At four belt ends of each router, 4,000 a year, this part holds a 15 mm wide, 1.4 mm thick toothed belt and lets an M5 x 20 button-head screw tighten it. The belt loops round the part and is doubled back under it, tooth in tooth, so the part's underside must stay 1.9 mm above the rail; the screw's axis is 6.9 mm above the rail, over the belt's centre line, and pulls toward an end plate, 5 mm thick at the Y belts, or a side plate, 6 mm thick at the X belt. The belt is set to 170 N and reaches about 340 N when the motor pulls hardest near that end, and there must be 3 mm left for tightening within 25 mm of the plate.

The side view is the same across the whole width, so the clip is a 20 mm slice of a 6063-T6 extrusion with one milled slot and one thread.

The belt goes over a thin nose, down through the slot and back underneath. The nose is only 2 mm thick, which keeps the bar that the belt pulls on only 4 mm below the screw's axis and the tipping moment small. Its bar is 5 mm deep along the pull. As a simple beam across the 16 mm slot, 340 N gives 340 x 16 / 8 / 8.33 mm³, about 82 MPa before the rounding. The weak point is the pair of 2 x 2 mm legs beside the slot: 170 N on 4 mm² is 43 MPa of tension, and they also bend with the bar, so a pull test at 340 N must prove them.

The slot is 3 mm wide, so the belt threads through easily. Behind it the body rises to 10 mm and gives the M5 screw 13 mm of thread. The clip is 22 mm long, which with the 3 mm for tightening just fills the 25 mm. The body needs that length at the 5 mm plates: the M5 x 20 screw starts 20 - 5 - 3 = 12 mm deep in the clip, and with the 3 mm used up its tip stands 2 mm out of the body. The belt behind the bar lies 3 + 1 - 1.4 = 2.6 mm from the body, so 0.6 mm stays free. In a body 2 mm shorter, the tip would meet the belt where that bends down into the slot, after about 2 mm of tightening. The section's corners are rounded to 0.8 mm and the slice is tumbled, so no edge cuts the belt.

The model, in CadQuery:

```python
"""Belt clip. The belt goes over its bar, down through the slot and back under itself. The screw that draws it toward the plate lies only 4 above the bar.
Origin: the middle of the nose's front edge, at the underside, which lies 1.9 above the rail; y points toward the plate."""

import cadquery as cq

CLIP_W, CLIP_L, CLIP_H, CLIP_BODY, CLIP_NOSE = 20, 22, 10, 13, 2  # tension clips; the body's length keeps the M5 x 20 screw's tip off the belt
CLIP_BAR, CLIP_SLOT, CLIP_SLOT_W = 5, 3, 16

clip = (
    cq.Workplane("YZ")
    .polyline([(0, 0), (CLIP_L, 0), (CLIP_L, CLIP_H), (CLIP_L - CLIP_BODY, CLIP_H), (CLIP_L - CLIP_BODY, CLIP_NOSE), (0, CLIP_NOSE)])
    .close()
    .extrude(CLIP_W / 2, both=True)
    .edges("|X")
    .fillet(0.8)
)

slot = (
    cq.Workplane("XY", origin=(0, CLIP_BAR + CLIP_SLOT / 2, 0))
    .rect(CLIP_SLOT_W, CLIP_SLOT)
    .extrude(CLIP_NOSE + 1)
    .edges("|Z")
    .fillet(1)
)

screw_hole = (
    cq.Workplane("XZ", origin=(0, CLIP_L, CLIP_H / 2))
    .circle(5 / 2)
    .extrude(CLIP_BODY + 1)
)

result = clip.cut(slot).cut(screw_hole)
```
